Each suction cup of a carton gripper hangs from a rail by one of these parts, which also brings it vacuum. The datum is the rail's underside, 30 mm wide, on the axis of an M8 screw that comes down through the rail and reaches 15 mm below it. On the same axis the cup's stem screws in from below with 16 mm of M16 x 1. A 12 mm rod passes across the rail's direction, 36 mm down and 14 mm beside the axis, and has to be gripped. A G1/8 fitting with a 7 mm thread joins from the side away from the rod. The cup pulls with 107 N, and drags sideways with about 50 N at its lip, 236 mm down. There are six to a gripper, 1,800 a year.

Everything here is a hole in a block, so I saw 45 x 30 mm flat bar of aluminium 6061-T6 to 92 mm and only drill and tap it. At 1,800 a year one drill jig pays, and no face needs milling.

The length follows from the holes in their order: 18 mm of M8 thread, the rod at 36 mm, the air port at 66 mm, and 18 mm of M16 x 1 from the lower end. A 6 mm bore leads air from the stem to the port.

The bar is 45 mm wide to one side only, because the rod lies 14 mm off the axis. That leaves 9.9 mm of wall outside the rod, enough thread for an M6 set screw that grips it. The rod's hole is 12.2 mm.

The drag makes 50 N x 0.236 m = 12 N m at the rail. Over half the 30 mm width that is 800 N, far below an M8 screw's clamping force. Tumbling breaks the edges, and anodising protects the surface.

CAD program (CadQuery, mm):

```python
"""Cup holder. z = 0 is the rail's underside, and z runs down from it toward the cup."""

import cadquery as cq

O = (0, 0)
PITCH = {3: 0.5, 4: 0.7, 5: 0.8, 6: 1, 8: 1.25, 10: 1.5, 12: 1.75, 16: 2, 20: 2.5, 24: 3}
STEM = (16, 1)
G1_8 = (9.728, 0.907)

RAIL = 30
HOLDER_L = 92
HOLDER_W = 45
TIE_D = 12
TIE_AT = (14, 36)
PORT_AT = 66


def tap_drill(d, pitch):
    return round(d - pitch + 0.01, 1)


def tap(body, face, at, thread, depth):
    """A blind tapped hole; the drill runs two pitches past the thread."""
    d, pitch = thread
    return (
        body.copyWorkplane(face)
        .pushPoints([at])
        .cboreHole(tap_drill(d, pitch), d, depth, depth + 2 * pitch)
    )


def drill(body, face, at, d, depth):
    return body.copyWorkplane(face).pushPoints([at]).hole(d, depth)


rail_face = cq.Workplane("YX")
cup_face = cq.Workplane("XY", origin=(0, 0, HOLDER_L))
side = cq.Workplane("YZ", origin=(RAIL / 2, 0, 0))
front = cq.Workplane("XZ", origin=(0, -RAIL / 2, 0))
back = cq.Workplane("ZX", origin=(0, HOLDER_W - RAIL / 2, 0))

holder = cq.Workplane("XY").box(RAIL, HOLDER_W, HOLDER_L, centered=(True, False, False)).translate((0, -RAIL / 2, 0))

# rail screw
holder = tap(holder, rail_face, O, (8, PITCH[8]), 18)

# stem and air way
holder = tap(holder, cup_face, O, STEM, 18)
holder = drill(holder, cup_face, O, 6, HOLDER_L - (PORT_AT - 4))

# tie rod, and the set screw that meets it
holder = drill(holder, side, TIE_AT, TIE_D + 0.2, RAIL)
holder = drill(holder, back, (TIE_AT[1], 0), 6, HOLDER_W - RAIL / 2 - TIE_AT[0])

# fitting and air port
holder = tap(holder, front, (0, PORT_AT), G1_8, RAIL / 2 - 6)
holder = drill(holder, front, (0, PORT_AT), 5, RAIL / 2)

result = holder
```
